Opposite its tilt motor, a drone's camera ball turns on a bearing of 10 mm bore, and this piece supports that bearing from a cheek 5 mm thick with an 18 mm reamed bore and two M2 threads on a 22 mm circle. Measured inward from the cheek's outer face, the bearing lies from 9 to 13 mm; its inner ring is 11.6 mm across, and it must not be pushed endwise, since the motor alone locates the ball. A camera plug 7.4 mm across its corners has to pass through the middle, the room outside the cheek is 28 mm in diameter and 6 mm high including screw heads, and the piece's weight should offset the motor by about 1,300 g mm about the ball's centre, 46 mm inward from that face; the yearly number is 150.

Weight is part of the job here, so I want dense metal far from the centre. Stainless steel 303 turns well and needs no coating. In aluminium the same piece would give only a third of the moment.

The flange fills the room outside: 27 mm across and 4 mm thick, which leaves 2 mm for the screw heads. It weighs about 16 g at 48 mm from the centre, some 800 g mm. The seat in the cheek adds most of the rest.

That seat is 17.96 mm in diameter, for a close slip in the 18 mm bore. The journal is 9.96 mm and runs through the whole bearing. Its shoulder stops 0.5 mm short of the bearing, so the pin never pushes the ball sideways. The neck before it is 11.5 mm, no larger than the inner ring.

An 8 mm bore with an eased mouth passes the plug. Seat, journal and bore are turned in one chucking, to run true.

The model, in build123d:

```python
"""Idler pin. Screwed to the right cheek. Its journal slips into the idler bearing, its bore passes the camera's plug, and its flange balances the tilt motor about the roll axis."""

import math
from build123d import *

CUT = Mode.SUBTRACT
ON_BASE = (Align.CENTER, Align.CENTER, Align.MIN)
CLEAR = {2: 2.4, 2.5: 2.9, 3: 3.4}  # clearance holes, ISO 273 medium
FIT = 0.04
GM_PCD = 22
GM_BORE = 8
BASE_PILOT = 18
LUG_FACE = 5
CHEEK_IN = 41
CHEEK_OUT = CHEEK_IN + LUG_FACE
IDLER_X = -37
IDLER_BORE = 10
IDLER_W = 4
PIN_HEAD_D, PIN_HEAD_T = 27, 4


def rod(d, start, way, length, mode=Mode.ADD):
    """A boss, or with CUT a hole."""
    with Locations(Plane(origin=start, z_dir=way)):
        Cylinder(d / 2, length, align=ON_BASE, mode=mode)


def outline(points, plane=Plane.XY, r=0):
    with BuildSketch(plane) as sketch:
        with BuildLine():
            Polyline(*points, close=True)
        make_face()
        if r:
            fillet(sketch.vertices(), r)
    return sketch.sketch


def lathe(points):
    """A half section (radius, z), to revolve about Z."""
    return outline(points, Plane.XZ)


def ring(d, count, start=45):
    return [(d / 2 * math.cos(a), d / 2 * math.sin(a)) for k in range(count) for a in [math.radians(start + 360 * k / count)]]


NZ = (0, 0, -1)
GM_HOLES = ring(GM_PCD, 4)
PIN_SHOULDER = CHEEK_OUT + IDLER_X - 0.5  # short of the bearing: the tilt motor alone locates the ball
PIN_LENGTH, PIN_SEAT, PIN_NECK = CHEEK_OUT + IDLER_X + IDLER_W, LUG_FACE + 1, 11.5

seat, journal, bore = (BASE_PILOT - FIT) / 2, (IDLER_BORE - FIT) / 2, GM_BORE / 2
with BuildPart() as pin:
    revolve(lathe([(bore, 0.4 - PIN_HEAD_T), (bore + 0.4, -PIN_HEAD_T), (PIN_HEAD_D / 2, -PIN_HEAD_T), (PIN_HEAD_D / 2, 0), (seat, 0), (seat, PIN_SEAT - 0.5), (seat - 0.5, PIN_SEAT), (PIN_NECK / 2, PIN_SEAT),
                   (PIN_NECK / 2, PIN_SHOULDER), (journal, PIN_SHOULDER), (journal, PIN_LENGTH - 0.3), (journal - 0.3, PIN_LENGTH), (bore, PIN_LENGTH)]), Axis.Z)
    for x, y in GM_HOLES[1::2]:
        rod(CLEAR[2], (x, y, 0), NZ, PIN_HEAD_T, CUT)

result = pin.part
```
